- Covers a service window in the side of a robot's hollow aluminium arm. Behind it lies a cable clip that a fitter must reach.
- The arm offers a flat, milled pad, 62 mm across the arm and 76 along it, with 12 mm corners.
- Window, in the pad's middle: 46 mm across the arm, 38 along it.
- M5 threads, 10 mm deep, at the corners of a rectangle 44 mm across and 58 along.
- It carries nothing, but sits on the outside of a moving arm and takes knocks.
- Dust must stay out, and no separate seal is planned.
- It is seen, so it should match the painted arm.
- 1,000 a year.

With no seal under it, the cover has to stay flat between its screws. I use plain aluminium plate, 8 mm thick, which hardly bows over 58 mm and shrugs off knocks. It weighs about 100 g, which the arm doesn't notice. Whether the bare joint is tight enough against dust is to be tested.

The outline repeats the pad, 62 x 76 mm with 12 mm corners, so no edge stands out to catch a sleeve. It overlaps the window by 8 mm at the sides and 19 at the ends, where the four 5.5 mm screw holes lie.

A flat plate with four holes needs no tooling beyond a laser and a drill jig. 5052-H32 cuts cleanly and takes the arm's paint.

The part in OpenSCAD (millimetres):

```openscad
// Arm hatch.

$fn = 96;

CLEARANCE = 5.5; // M5
HATCH = [62, 76];
HATCH_THICK = 8;
HATCH_CORNER = 12;
HATCH_HOLES = grid(44, 58);

eps = 0.01;

function grid(wide, high, at = [0, 0]) =
    [for (s = [[1, 1], [-1, 1], [-1, -1], [1, -1]])
        [at[0] + s[0] * wide / 2, at[1] + s[1] * high / 2]];

module drill(points, d, low, high) {
    for (p = points)
        translate([p[0], p[1], low - eps])
            cylinder(d = d, h = high - low + 2 * eps);
}

module rounded_rectangle(size, r) {
    offset(r = r)
        square([size[0] - 2 * r, size[1] - 2 * r], center = true);
}

difference() {
    linear_extrude(height = HATCH_THICK)
        rounded_rectangle(HATCH, HATCH_CORNER);
    drill(HATCH_HOLES, CLEARANCE, 0, HATCH_THICK);
}
```
